The pilot's camera on a spraying drone sits on the nose of a moulded body. We need the piece between them. Positions are from the centre of the wire hole in the nose.

- The nose is flat, 90 mm wide, and reaches 18 mm up and 36 mm down from the hole.
- The camera's back is flat, 92 × 26 mm, centred on the hole; it weighs 55 g.
- Two M3 bolts at 19 mm left and right pass through camera, this piece and the nose.
- The camera's lead runs straight back through a 10 mm hole.
- A sponge ring, 16 mm outside, 10 mm bore and 2 mm thick, seals the lead at each face and wants squeezing by about a third.
- The camera's ends must stand at least 6 mm off the nose, so that a cloth gets behind them.
- Outdoors, hosed daily. 3,000 a year.

Two faces, two bolts and two seals call for a hollow plinth, moulded in glass-filled nylon. It is 8 mm high, which gives the cloth its room. The foot measures 72 × 30 mm and stays inside the nose's flat; above the parting the sides lean in 15°.

A solid block this thick would sink, so it is cored from the back to walls of about 2 mm. Bosses of 7 mm stay round the bolt holes, so the bolts press on solid plastic and not on a thin roof.

Each sponge ring gets a space 1.4 mm deep, which squeezes it by 30% when the faces meet. At the front that is a 17 mm recess; at the back the central boss stops 1.4 mm short of the nose. The parting lies 2 mm above the foot, so that the gate's stub can't hold the part off the body.

The hollow's rim lies on the nose without a seal, so hose water creeps in. Behind an unbroken rim it would stand round the rear sponge ring and the bolts. So the rim has a notch 6 mm wide and 1.5 mm deep at the foot, in the middle of each long side: the lower one lets the water out and the upper one lets air in, whichever way up the part is fitted. The notches end 0.5 mm short of the parting, so the core forms them.

CAD program (build123d, mm):

```python
"""Camera adapter. A hollow plinth; z points out of the nose."""

import math
from build123d import *

CORNER_R, RIB_R = 1, 0.7  # the inside corners of mouldings, and of their narrow cells
M3_CLEAR = 3.4
ADAPTER_H = 8
CAMERA_SCREW_X = 19
WIRE_HOLE = 10
ADAPTER_PARTING = 2  # from the adapter's rim, so that the gate's stub stands clear of the body
ADAPTER_DRAIN_W, ADAPTER_DRAIN_H = 6, 1.5  # notches in the rim, which end short of the parting
CAMERA_SEAL_D = 16
CAMERA_SEAL_GAP = 1.4
CUT = Mode.SUBTRACT


def outline(corners):
    """A sketch through corners (x, y) or (x, y, radius)."""
    if sum(a[0] * b[1] - b[0] * a[1] for a, b in zip(corners, corners[1:] + corners[:1])) < 0:
        corners = corners[::-1]
    with BuildSketch() as sketch:
        Polygon(*[c[:2] for c in corners], align=None)
        for x, y, radius in (c for c in corners if len(c) == 3):
            fillet(sketch.vertices().sort_by_distance((x, y, 0))[0], radius)
    return sketch.sketch


def rectangle(x0, x1, y0, y1, radius=0):
    return [(x, y, radius) if radius else (x, y) for x, y in ((x0, y0), (x1, y0), (x1, y1), (x0, y1))]


def slope(angle):
    return math.tan(math.radians(angle))


def prism(corners, start, end, taper=0, plane=Plane.XY):
    """The outline extruded from start to end along the plane's normal, narrowing by the draft angle."""
    way = plane.z_dir * math.copysign(1, end - start)
    with BuildPart() as block:
        extrude(plane.offset(start) * outline(corners), amount=abs(end - start), dir=way)
        if taper:
            draft([f for f in block.faces() if abs(f.normal_at().dot(way)) < 0.5], Plane(plane.offset(start).origin, z_dir=way), taper)
    return block.part


def pad(corners, start, end, taper=0, plane=Plane.XY, mode=Mode.ADD):
    add(prism(corners, start, end, taper, plane), mode=mode)


def revolved(profile, plane=Plane.XY):
    """The profile (radius, height) revolved about the plane's normal."""
    with BuildPart() as ring:
        revolve(Plane.XZ * outline(profile), Axis.Z)
    return plane * ring.part


def pegs(places, d, start, end, taper=0, plane=Plane.XY, mode=Mode.ADD):
    """Round bosses of diameter d at start, narrowing toward end."""
    peg = revolved([(0, start), (d / 2, start), (d / 2 - abs(end - start) * slope(taper), end), (0, end)])
    add([plane.location * Pos(x, y) * peg for x, y in places], mode=mode)


def bores(places, d, start, end, taper=0, plane=Plane.XY):
    pegs(places, d, start, end, taper, plane, CUT)


def sharp_edges(part, inside, mouths=(), angle=20):
    """The inside or the outside edges at which two faces meet at this angle or more, but for those at the mouths' heights."""
    sides = {}
    for face in part.faces():
        for edge in face.edges():
            if not any(all(abs((edge @ u).Z - z) < 0.01 for u in (0, 0.5, 1)) for z in mouths):
                sides.setdefault(edge, []).append((face.normal_at(edge @ 0.5), edge % 0.5))
    return [edge for edge, ((a, along), *others) in sides.items() for b, _ in others if a.get_angle(b) > angle and (a.cross(b).dot(along) < 0) == inside]


def rounded(pockets, mouths, radius=CORNER_R):
    """The pockets' rooms with round corners and floors; they open at these heights."""
    return [cell.fillet(radius, sharp_edges(cell, False, mouths)) for cell in pockets.solids()]


CENTRE = [(0, 0)]

screws = [(x, 0) for x in (-CAMERA_SCREW_X, CAMERA_SCREW_X)]
with BuildPart() as room:
    pad(rectangle(-34, 34, -13, 13, 4), 0, ADAPTER_H - 2, 12)
    bores(screws, 7, 0, ADAPTER_H - 1, -1)
    bores(CENTRE, CAMERA_SEAL_D - 1, CAMERA_SEAL_GAP, ADAPTER_H - 1, -1)
    bores(CENTRE, CAMERA_SEAL_D + 4, ADAPTER_H - CAMERA_SEAL_GAP - 2, ADAPTER_H - 1, -1)
with BuildPart() as adapter:
    for z, taper in ((0, 1), (ADAPTER_H, 15)):
        pad(rectangle(-36, 36, -15, 15, 6), ADAPTER_PARTING, z, taper)
    add(rounded(room.part, [0], RIB_R), mode=CUT)
    for way in (1, -1):  # the drain notches cut the rim alone, and leave the central boss its height
        notch = prism(rectangle(-ADAPTER_DRAIN_W / 2, ADAPTER_DRAIN_W / 2, way * 11, way * 17), 0, ADAPTER_DRAIN_H, 1)
        add(rounded(notch, [0], RIB_R), mode=CUT)
    bores(screws, M3_CLEAR, 0, ADAPTER_H)
    bores(CENTRE, CAMERA_SEAL_D + 1, ADAPTER_H - CAMERA_SEAL_GAP, ADAPTER_H, -1)
    bores(CENTRE, WIRE_HOLE, 0, ADAPTER_H, 1)

result = adapter.part
```
